Two cooling fans need a weather cover on the robot's deck. It continues a longer hood in front of it, and two a year are needed.

Datum: floor level at the centre of the seal under the joint between the hoods; x counts backward. The front hood's inside is 260 mm wide and upright to 100 mm, then slopes in to 190 mm wide at 160 mm high. The seal is 20 mm wide and both hoods press on it. A second sealed wall of the same outline stands at x = 213. The fans are 80 × 80 × 25 mm, carry a 1 mm finger guard on top, hang inside at x = 63, 44 mm either side of centre, and blow upward. Each has M4 threads at two opposite corners, 71.5 mm apart each way. The fans are rated IP68, and rain that falls through them leaves by drains in the floor. M4 nuts wait in the floor at x = 42 and 203, 146 mm either side.

A latch begins at x = 252, and a docking vehicle's tongue passes 171 mm above the floor.

The section is the same along its length, so one sheet with six parallel folds makes it. I use 2 mm 5052-H32, which folds well, cut by laser before bending.

The underside follows the front hood's inside, so both press equally on the shared seal. The roof's outside is then 162 mm high, 9 mm under the passing tongue, which leaves room for the fans' button-head screws. The hood is 241 mm long: it starts 2 mm behind the seal's centre, covers the rear wall's seal and ends about 9 mm short of the latch.

Two 76 mm openings pass the fans' air and leave a rim for each fan's frame. Each fan has two 4.5 mm screw holes on a diagonal. Outward feet carry four more for the floor nuts.

Hands reach the edges and the fan openings, so these are brushed down before white powder coating.

CAD program (build123d, mm):

```python
"""Rear hood. X runs forward here, and the brief's datum lies at X = -622, Y = 0, Z = 0."""

from collections import namedtuple
from build123d import *

FORE, AFT, LEFT, RIGHT, UP, DOWN = map(Vector, ((1, 0, 0), (-1, 0, 0), (0, 1, 0), (0, -1, 0), (0, 0, 1), (0, 0, -1)))
BOTH = (-1, 1)
UNDER = (Align.CENTER, Align.CENTER, Align.MAX)
TAP_DRILL = {3: 2.5, 4: 3.3, 5: 4.2, 6: 5, 8: 6.8, 10: 8.5, 16: 14.5}
CLEAR = {3: 3.4, 4: 4.5, 5: 5.5, 6: 6.6, 8: 9, 10: 11}  # ISO 273 medium
LEAD_IN = 0.5
EDGE_BREAK = 0.3  # on the cut edges that a hand meets
HOOD_T, HOOD_FOOT = 2, 146
HOOD = ((-158, 0), (-130, 0), (-130, 100), (-95, 160), (95, 160), (130, 100), (130, 0), (158, 0))
REAR_HOOD_X = (-865, -624)
HOOD_SCREW_IN = 40
FAN_X, FAN_Y, FAN, FAN_HOLES = -685, 44, (80, 80, 25), 71.5
Holes = namedtuple("Holes", "points way d depth kind thread")
DRILLED = []
FOLDED = []


def holes(points, way, d, depth, kind="drill", thread=None):
    """Holes whose mouths look along way. kind: drill, flat (a counterbore), ream, bore, sink or tap; a blind tap has a thread shorter than its hole."""
    DRILLED.append(Holes([Vector(p) for p in points], way, d, depth, kind, thread or depth))
    with Locations(*[Plane(p, z_dir=way) for p in points]):
        if kind == "sink":
            Cone(d / 2 - depth, d / 2, depth, align=UNDER, mode=Mode.SUBTRACT)
        else:
            Cylinder(d / 2, thread or depth, align=UNDER, mode=Mode.SUBTRACT)
        if kind in ("ream", "bore"):
            Cone(d / 2, d / 2 + LEAD_IN, LEAD_IN, align=UNDER, mode=Mode.SUBTRACT)
        if kind == "tap" and thread and thread < depth:
            Cylinder(TAP_DRILL[d] / 2, depth, align=UNDER, mode=Mode.SUBTRACT)


def level(points, z):
    return [(x, y, z) for x, y in points]


def outline(points, radius=0, plane=Plane.XY):
    """A sketch through the points, with its corners rounded."""
    with BuildSketch(plane) as sketch:
        Polygon(*(points if sum(a[0] * b[1] - a[1] * b[0] for a, b in zip(points, [*points[1:], points[0]])) > 0 else points[::-1]), align=None)
        if radius:
            fillet(sketch.vertices(), radius)
    return sketch.sketch


Fold = namedtuple("Fold", "points t radius")


def folded(points, t, x):
    """The section, at x[0], of sheet of thickness t, folded along X; the points (y, z) follow its underside, and the metal lies to their left."""
    radius = t if t < 3 else 4
    FOLDED.append(Fold(points, t, radius))
    path = [Vector(p) for p in points]
    normals = [(b - a).normalized().rotate(Axis.Z, 90) for a, b in zip(path, path[1:])]
    upper = [p + (m + n) * (t / (1 + m.dot(n))) for p, m, n in zip(path, [normals[0], *normals], [*normals, normals[-1]])]
    with BuildSketch(Plane.YZ.offset(x[0])) as section:
        add(outline([(p.X, p.Y) for p in [*path, *reversed(upper)]]))
        for k in range(1, len(path) - 1):
            rising = normals[k - 1].cross(normals[k]).Z > 0
            for corner, r in ((path[k], radius + t * rising), (upper[k], radius + t * (not rising))):
                fillet(section.vertices().sort_by_distance(corner)[0], r)
    return section.sketch


def break_rim(piece, t, *more):
    """Breaks the cut edges of sheet, t thick, that is folded along X: at both ends, along both sides, and any more that are given."""
    side = t * piece.part.bounding_box().size.X
    rim = [*piece.faces().filter_by(Axis.X), *piece.faces().filter_by(lambda face: abs(face.area - side) < 0.01)]
    chamfer([edge for edge in piece.edges() if edge in more or sum(edge in face.edges() for face in rim) == 1], EDGE_BREAK)


def shifted(points, by):
    return [(x + by[0], y + by[1]) for x, y in points]


def hood_screws(x):
    return [(end, s * HOOD_FOOT) for end in (x[0] + HOOD_SCREW_IN, x[1] - HOOD_SCREW_IN) for s in BOTH]


FANS = [(FAN_X, s * FAN_Y) for s in BOTH]
FAN_SCREWS = [(s * FAN_HOLES / 2, s * FAN_HOLES / 2) for s in BOTH]
HOOD_H = max(z for _, z in HOOD)

with BuildPart() as piece:
    extrude(folded(HOOD, HOOD_T, REAR_HOOD_X), REAR_HOOD_X[1] - REAR_HOOD_X[0])
    holes(level(hood_screws(REAR_HOOD_X), HOOD_T), UP, CLEAR[4], HOOD_T)
    holes(level(FANS, HOOD_H + HOOD_T), UP, FAN[0] - 4, HOOD_T)
    holes(level([p for fan in FANS for p in shifted(FAN_SCREWS, fan)], HOOD_H + HOOD_T), UP, CLEAR[4], HOOD_T)
    break_rim(piece, HOOD_T, *piece.edges().filter_by(GeomType.CIRCLE).group_by(SortBy.RADIUS)[-1])

result = piece.part
```
